- Works inside a transformer tank, in oil at about 100 °C, under a low-voltage bushing. It does two jobs: it clamps the bushing to the lid from below, and it passes 361 A from a flat lead into the bushing's stem.
- Datum: the stem's axis. The stem is brass, M20.
- Above: a pressboard washer, 56 mm outside, under a porcelain ring 70 mm across.
- Below: an aluminium lead, 40 × 6.35 mm, tinned, with a 21 mm hole. A second nut with a 40 mm spring washer presses it up.
- The lead can be formed to suit the height.
- The next stem is 150 mm away. It must be possible to hold the nut with a spanner.
- 800 a year.

An ordinary M20 nut, 30 mm across flats, would touch the lead on a ring of only about 360 mm² round its hole: 1 A/mm² through a pressed joint. I make the nut 46 mm across flats. It then backs the whole 40 mm spring washer, and the pressed ring is 910 mm², or 0.4 A/mm².

The broad face also spreads the clamping force over the pressboard, and stays inside its 56 mm.

Brass C360 matches the stem and cuts cleanly. The nut is sawn from hexagon bar, so the spanner flats come with the stock. Both faces are then turned square to the M20 thread, because a tilted face would touch the lead on one edge only. Height is 10 mm, four turns of thread.

The lead's eye is tinned, so no bare aluminium meets the brass.

The part in FreeCAD (millimetres):

```python
"""Contact nut. It clamps the bushing from below, and its broad face takes the current of the coil lead into the stem."""

import math

import FreeCAD as App
import Part
from FreeCAD import Vector

LV_STEM_D = 20
CONTACT_NUT = (46, 10)


def hexagon(flats):
    r = flats / 2 / math.cos(math.pi / 6)
    points = [Vector(r * math.cos(i * math.pi / 3), r * math.sin(i * math.pi / 3), 0) for i in range(6)]
    return Part.Face(Part.makePolygon(points + [points[0]]))


flats, thick = CONTACT_NUT
nut = hexagon(flats).extrude(Vector(0, 0, thick))
hole = Part.makeCylinder(LV_STEM_D / 2, thick)

result = nut.cut(hole)
Part.show(result)
```
